With the hatch open, a dropped spanner could bridge the plus terminals of our drone's power base. Design a shield over all the screws on that side.

Coordinates are from the hatch's centre, x forward, with z = 0 on the base's top face.

- Screws to cover: along x = 190 from y = 43 to -54; along x = 160 from y = 21 to -44; at (134, 43) and (104, 43). The tallest reaches z = 18.5.
- A power switch, 40 x 30 mm round (162, 43), is 20 mm high.
- Upright cable sleeves, 6.4 mm across, stand at x = 151.5 beside the second row and rise past z = 22. They must stay free.
- Two M3 threaded posts end at z = 20, at (175, -56) and (119, 56).
- Other leads cross above, the lowest with its underside at z = 23.7.

The loaded base is lifted through a 164 mm round opening, centred on (141, 0). Up to 50 V and, for seconds, 290 A through a 175 A main fuse; a fuse may blow underneath. One per craft, 100 a year.

A blown fuse or a loose terminal can start a fire here, so the shield is flame-retardant ABS, which also insulates. A flat 2 mm sheet is enough, because posts and power switch all end at z = 20 and hold it level. It clears the tallest bolt head by 1.5 mm and passes 1.7 mm under the lowest lead. A router cuts the outline without a special tool. A laser won't do: it melts the edge and drives toxic fumes out of flame-retardant ABS.

The shape is an L. One leg covers the two long rows, from x = 156 to 196, except for a sliver under 1 mm wide of the second row's heads. The other runs aft along y = 34 to 60, as far as x = 96, over the main terminals. The edge at x = 156 passes the upright sleeves with 1.3 mm to spare, so the cover lifts off without undoing a cable.

The two front corners are cut off. Left square, they would lie 81.4 mm from the opening's centre, almost touching its 82 mm rim. Two 3.4 mm holes match the posts.

CAD program (FreeCAD, mm):

```python
"""Terminal cover. Lies over every screw of the plus side.

x and y are from the hatch's centre; z = 0 is the cover's underside, 20 mm above the base's top face.
"""

import FreeCAD as App
import Part
from FreeCAD import Vector

PLUS_X = 190
BUS_W = 12
FUSE_PITCH = 30
CUTOUT_PITCH = 56
COVER_T = 2
CLEAR = {2: 2.4, 2.5: 2.9, 3: 3.4, 4: 4.5, 5: 5.5, 6: 6.6}

COVER_SPOTS = [Vector(PLUS_X - FUSE_PITCH / 2, -56, 0), Vector(PLUS_X - CUTOUT_PITCH - FUSE_PITCH / 2, 56, 0)]


def pegs(d, z0, z1, places):
    """Round bosses, or the room of round holes, from z0 to z1 at each place."""
    return [Part.makeCylinder(d / 2, z1 - z0, place + Vector(0, 0, z0)) for place in places]


def rounded_plate(points, r, t):
    outline = Part.makePolygon([Vector(x, y, 0) for x, y in points + points[:1]])
    plate = Part.Face(outline).extrude(Vector(0, 0, t))
    corners = [e for e in plate.Edges if e.BoundBox.ZLength > t / 2]
    return plate.makeFillet(r, corners)


fore, posts, main = PLUS_X + BUS_W / 2, PLUS_X - FUSE_PITCH - 4, PLUS_X - CUTOUT_PITCH - FUSE_PITCH - 8
cover = rounded_plate([(posts, -60), (fore - 4, -60), (fore, -50), (fore, 50), (fore - 4, 60), (main, 60), (main, 34), (posts, 34)], 3, COVER_T)
cover = cover.cut(pegs(CLEAR[3], 0, COVER_T, COVER_SPOTS))

result = cover
Part.show(result)
```
